A catch tray for crumbs and wash water sits in front of a food machine and is lifted off by hand every day. It rests on two brackets; design one that serves for both places.

Datum is the machine's vertical front wall, at the height of the tray's underside. The tray starts 20 mm in front of the wall and ends at 250 mm. Full of water it weighs about 9 kg, shared by the two brackets. Someone will also lean on it: allow 150 N more at the front end of one bracket.

The wall offers two M6 threads for each bracket, 40 mm apart and 26 mm above the datum. The tray must slide on and off without catching. 300 a year.

An angle folded from one strip is enough, and at this volume it needs only a laser and a press brake. The material is 304 stainless, as it is wet every day.

The level leg is 200 mm long and 80 mm wide, so it reaches well past the tray's middle at 135 mm. The upright leg lies against the wall and rises 40 mm above the tray's underside, with two 6.6 mm holes at 26 mm. At 5 mm thick, and with 6 mm screw heads, it stays within the 20 mm behind the tray.

Leaning sets the thickness. At the bend, 150 N × 190 mm and the tray's 45 N × 125 mm add up to 34 N m. On 80 × 5 mm that is about 100 MPa, half of what 304 yields at; 3 mm sheet would bend for good.

The inside radius is 5 mm, one thickness. The level leg has no lip, so the tray slides off forward.

The model, in CadQuery:

```python
"""Tray bracket."""

import cadquery as cq

CLEAR = {4: 4.5, 5: 5.5, 6: 6.6, 8: 9, 10: 11, 12: 13}
TRAY_Z = 312
TRAY_BRACKET_T = 5
TRAY_HOLES = 40
TRAY_SCREW_Z = 338


def folded(plane, length, height, t, width):
    """A strip of sheet folded up at its end, with an inside radius of t."""
    return (
        cq.Workplane(plane)
        .moveTo(-length, -t)
        .lineTo(-2 * t, -t)
        .tangentArcPoint((2 * t, 2 * t))
        .lineTo(0, height)
        .lineTo(-t, height)
        .lineTo(-t, t)
        .tangentArcPoint((-t, -t))
        .lineTo(-length, 0)
        .close()
        .extrude(width / 2, both=True)
    )


bores = (
    cq.Workplane("XZ", origin=(0, 0, TRAY_SCREW_Z - TRAY_Z))
    .rarray(TRAY_HOLES, 1, 2, 1)
    .circle(CLEAR[6] / 2)
    .extrude(TRAY_BRACKET_T)
)

bracket = folded("YZ", 200, 40, TRAY_BRACKET_T, 80).cut(bores)

result = bracket
```
